- Catches drips and condensation under the tank, pump and hose joints of a water chiller, and leads them out behind. Datum: middle of the case's lower front edge; x right, y back, z up.
- Room: floor z = 1.2; x -212.6 to -22.8, y 2.4 to 282. Between y = 98 and 252 it may reach x = -8. Pipes cross the rear edge at z = 13.5.
- Joints to catch: x -175 to -22, y 55 to 274, including two at x = -22, y = 134 and 216.
- M4 studs rise from the floor at (-202, 105), (-107, 114), (-91, 173), (-35, 173). A tank clamp bears at z = 12 on the first two, a pump foot 68 x 40 on the others.
- The tank's underside is at z = 9. It rests on a foam pad 66 x 140, 8 thick when free, stuck to the tray's floor with its middle at (-154.5, 107.5); the clamp squeezes the pad by about 30%.
- A tube of 8 mm bore pushes on behind the rear panel (y = 300), whose opening spans x below -193.5, z up to 12.8.
- Filled tank 17 N, pump 4 N. Water or 20% glycol.
- 2,000 a year.

A folded steel tray would need sealed corners, a welded outlet and four sealed stud holes. One moulding in flame-retardant ABS has none of these joints.

The walls are 2 mm with 2° of draft, and the rim is at z = 12, below the pipes. A bay reaches out to x = -9.5 under the two far joints.

Each stud passes through a hollow boss as high as the rim, so water cannot leave by a stud hole before the tray itself overflows. The bosses also carry the clamp and pump at z = 12. Under the pump, ribs 1.6 mm thick and 40 mm long widen the seat.

The spout tapers from 9 to 8.4 mm outside, to grip the tube, and ends at y = 313. Its bore starts 0.1 mm above the floor and opens from 6 to 6.6 mm outward, so it drains and frees its slide. The tray holds about 0.4 L, enough for drips but not for a burst hose.

The model, in FreeCAD:

```python
"""Drip tray."""

import math

import FreeCAD as App
import Part
from FreeCAD import Vector

DEPTH = 300
T = 1.2
TANK_X = -164
TANK_SIDES = (-31, 50)
STRAP_Y = 105
STRAP_GROOVE = 1.5
PORT_OUT = 13
PUMP_X = -63
PUMP_Y = 123
PUMP_FOOT = (68, 40)
PUMP_FOOT_Y = 50
PUMP_BOLTS = 56
TRAY_X, TRAY_Y, TRAY_BAY_X, TRAY_BAY_Y, TRAY_TOP, TRAY_WALL = (-210.5, -25), (5, 281), -9.5, (100, 250), 12, 2
SPOUT_X, SPOUT_D, SPOUT_BORE = -200, 9, 6
SPOUT_Z = T + TRAY_WALL + SPOUT_BORE / 2 + 0.1
FRONT = Vector(0, -1, 0)

SPOUT_AT = Vector(SPOUT_X, DEPTH + PORT_OUT, SPOUT_Z)
STRAP_X = (TANK_X + TANK_SIDES[0] + STRAP_GROOVE, TANK_X + TANK_SIDES[1] - STRAP_GROOVE)  # inside of its legs
STRAP_STUDS = [Vector(STRAP_X[0] - 8.5, STRAP_Y, 0), Vector(STRAP_X[1] + 8.5, STRAP_Y + 9, 0)]
PUMP_STUDS = [Vector(PUMP_X + side * PUMP_BOLTS / 2, PUMP_Y + PUMP_FOOT_Y, 0) for side in (-1, 1)]
TRAY_STUDS = STRAP_STUDS + PUMP_STUDS


def pad(size, z0, z1, at, taper):
    """A rectangle, extruded from z0 to z1."""
    wires = []
    for z, inset in ((z0, 0), (z1, (z1 - z0) * math.tan(math.radians(taper)))):
        x, y = size[0] / 2 - inset, size[1] / 2 - inset
        corners = [(-x, -y), (x, -y), (x, y), (-x, y), (-x, -y)]
        wires.append(Part.makePolygon([at + Vector(cx, cy, z) for cx, cy in corners]))
    return Part.makeLoft(wires, True, True)


def tray_outline(inset, z):
    """The tray's outline with rounded corners, so far inside its rim, at height z."""
    x0, x1 = TRAY_X[0] + inset, TRAY_X[1] - inset
    y0, y1 = TRAY_Y[0] + inset, TRAY_Y[1] - inset
    bay_x = TRAY_BAY_X - inset
    bay0, bay1 = TRAY_BAY_Y[0] + inset, TRAY_BAY_Y[1] - inset
    outer, inner = 4 - inset, 4 + inset  # radii of the convex and the concave corners
    corners = [
        (x0, y0, outer), (x1, y0, outer), (x1, bay0, inner), (bay_x, bay0, outer),
        (bay_x, bay1, outer), (x1, bay1, inner), (x1, y1, outer), (x0, y1, outer),
    ]
    points = [Vector(x, y, z) for x, y, r in corners]
    arcs = []
    for i, (x, y, r) in enumerate(corners):
        p = points[i]
        back = (points[i - 1] - p).normalize()
        ahead = (points[(i + 1) % len(points)] - p).normalize()
        middle = p + (back + ahead) * (r * (1 - math.sqrt(0.5)))
        arcs.append((p + back * r, middle, p + ahead * r))
    edges = []
    for i, arc in enumerate(arcs):
        edges.append(Part.Arc(*arc).toShape())
        edges.append(Part.LineSegment(arc[2], arcs[(i + 1) % len(arcs)][0]).toShape())
    return Part.Wire(edges)


def tray_form(inset):
    """The solid within the tray's skin, or so far inside it. Its bay reaches under the two far joints."""
    bottom = T + inset
    draft = (TRAY_TOP - bottom) * math.tan(math.radians(2))
    form = Part.makeLoft([tray_outline(inset + draft, bottom), tray_outline(inset, TRAY_TOP)], True, True)
    edges = [e for e in form.Edges if e.CenterOfMass.z < bottom + 0.01]
    return form.makeFillet(TRAY_WALL + 0.6 - inset, edges)


floor, spout = T + TRAY_WALL, DEPTH + PORT_OUT - TRAY_Y[1]
tray = tray_form(0)
tray = tray.fuse(Part.makeCone(SPOUT_D / 2 - 0.3, SPOUT_D / 2, spout + 3, SPOUT_AT, FRONT))
tray = tray.cut(tray_form(TRAY_WALL))
tray = tray.cut(Part.makeCone(SPOUT_BORE / 2 + 0.3, SPOUT_BORE / 2, spout + 3, SPOUT_AT, FRONT))
for stud in PUMP_STUDS:
    tray = tray.fuse(pad((1.6, PUMP_FOOT[1]), floor, TRAY_TOP, stud, taper=1))
for stud in TRAY_STUDS:
    tray = tray.fuse(Part.makeCone(4.8, 4.6, TRAY_TOP - floor, stud + Vector(0, 0, floor)))
    tray = tray.cut(Part.makeCone(2.8, 2.6, TRAY_TOP - T, stud + Vector(0, 0, T)))

result = tray.removeSplitter()
Part.show(result)
```
